Under a microscope's stage a lens carrier slides up and down on a block. A pair of these rails, left and right, keeps it on the block.

Datum: optical axis, top of the block; x rearward.
- Block: front face at x = 30, from z = 0 down to -21, side edge at y = 28. M3 threads at y = 24, z = -3.2 and -17.8; the other side mirrors this.
- Carrier: metal, with a 60° dovetail, half width 18.0 at x = 25.5 and 20.6 at x = 30. Travel 8 mm.
- Running play 0.04 mm a side. It must slide smoothly without regular oiling.
- Load: up to 20 N pushing the carrier off the block when its knob is forced, otherwise the carrier's few newtons. To lock the carrier, an M4 screw, tightened by hand to about 0.16 N·m, presses it sideways against the left rail with about 200 N.
- Space in front of the rails is free, except that the lock screw, a 4 mm rod, crosses the right one at z = -10.5, between x = 21 and 25. Beside the right rail a wall stands at y = -28.5.
- 10,000 a year; one part number for both sides is preferred.

Smooth travel without oil points to plastic against the metal carrier. Acetal slides dry, holds its size in damp air and is stiff enough for 20 N shared by two rails. Locking loads the left rail harder: 200 N sideways is 231 N square to the flank. With the carrier at its lowest, 13 mm of the 5.2 mm wide flank still bears, so the pressure is 3.4 MPa, which acetal takes easily.

Each rail is a 21 mm length sawn from a bevelled strip, so the sliding flank comes with the strip. The bevel follows the dovetail: the inner edge lies at y = 18.04 in front and 20.64 at the block, which gives the 0.04 mm of play. The strip is 4.5 mm thick and ends flush with the block at y = 28.

Two 3.4 mm holes pass M3 screws, whose heads lie on the front face, where there is room. The holes are drilled in a jig and lie symmetrically about the rail's middle, at z = -10.5. Turned end for end, the same rail therefore fits the other side. The holes' slack also lets the rail be set against the carrier before it is tightened.

After that, friction alone keeps the left rail in place against the lock screw. The 200 N also lifts the rail with 200 × tan 30° = 115 N. Only the friction on the block can be counted on, since the screws can lean in their holes. With a friction of 0.2 the two screws must together keep a clamping force of 200 / 0.2 + 115 = 1115 N, about 560 N each. Tightened to 0.4 N·m they start at about 670 N each, but the acetal creeps under the heads, which can cost half of that in time. So the rail as drawn doesn't surely hold: locking can push it outward by the holes' slack, about 0.2 mm, and the carrier is then loose.

Each hole must therefore grow to 4.5 mm and take a steel sleeve with a 3.4 mm bore and a 6 mm flange under the screw's head. The sleeve stands on the block, so the clamping force no longer passes through acetal, and the flange holds the rail down. The screws can then be tightened to 0.8 N·m, which gives about 2670 N together. With a friction of 0.15 between sleeve and block, 200 / 0.15 + 115 = 1450 N is enough. The slack for setting the rail stays, and so does the single part number.

The model, in build123d:

```python
"""Condenser rail."""

from collections import namedtuple
from math import radians, tan
from build123d import *

Bore = namedtuple("Bore", "at way d depth kind")
BACK = (1, 0, 0)
CUT = Mode.SUBTRACT
RMS = 20.32
PITCH = {1.6: 0.35, 2: 0.4, 2.5: 0.45, 3: 0.5, 4: 0.7, 5: 0.8, RMS: 0.706, 28: 1}
FLANK = tan(radians(30))  # the carrier slides in a 60 degree dovetail
WAY_PLAY = 0.04
BLOCK_X = 30
BLOCK_H = 21
RAIL_X = 25.5
CARRIER_WIDE = 18 + (BLOCK_X - RAIL_X) * FLANK
RAIL_SECTION = [(RAIL_X, 18 + WAY_PLAY), (BLOCK_X, CARRIER_WIDE + WAY_PLAY), (BLOCK_X, 28), (RAIL_X, 28)]
RAIL_Y = 24
RAIL_SCREWS = (-3.2, -17.8)
RAIL_HOLES = [Bore((RAIL_X, RAIL_Y, z), BACK, 3.4, 4.5, "through") for z in RAIL_SCREWS]


def outline(points):
    """A face from corners (x, y), arcs (x, y on the way, x, y at the end) and tangent arcs (any label, x, y)."""
    edges = []
    for a, b in zip(points, [*points[1:], points[0]]):
        if len(b) == 4:
            edges.append(Edge.make_three_point_arc(a[-2:], b[:2], b[2:]))
        elif len(b) == 3:
            edges.append(Edge.make_tangent_arc(a[-2:], edges[-1] % 1, b[1:]))
        elif a[-2:] != b:
            edges.append(Edge.make_line(a[-2:], b))
    face = Face(Wire(edges))
    return face if face.normal_at().Z > 0 else -face


def prism(face, plane, depth, taper=0):
    with BuildPart() as part:
        extrude(face, depth)
        if taper:
            draft(part.faces().sort_by(Axis.Z)[1:-1], Plane.XY, taper if depth > 0 else -taper)
    return plane * part.part


def spun(points):
    """A solid about z from an outline of (radius, z)."""
    with BuildPart() as part:
        revolve(Plane.XZ * outline(points), Axis.Z)
    return part.part


def drill_size(hole):
    if hole.kind.startswith("tap"):
        return round((hole.d - PITCH[hole.d]) * 20) / 20
    return round(hole.d - 0.2, 1) if hole.kind.startswith("ream") else hole.d


def drill_depth(hole):
    return hole.depth + (3 * PITCH[hole.d] if hole.kind == "tap blind" else 0)


def bored(holes):
    cutters = []
    for hole in holes:
        r, core, deep = hole.d / 2, drill_size(hole) / 2, drill_depth(hole)
        wall = [] if hole.kind == "sink" else [(r, hole.depth)]
        floor = [(core, hole.depth), (core, deep), (0, deep + 0.6 * core)] if hole.kind.endswith("blind") else [(0, hole.depth)]
        cutters.append(Plane(hole.at, z_dir=hole.way) * spun([(0, 0), (r, 0), *wall, *floor]))
    return cutters


section = RAIL_SECTION
plane = Plane.XY.offset(-BLOCK_H)
length = BLOCK_H
holes = RAIL_HOLES

with BuildPart() as part:
    add(prism(outline(section), plane, length))
    add(bored(holes), mode=CUT)

result = part.part
```
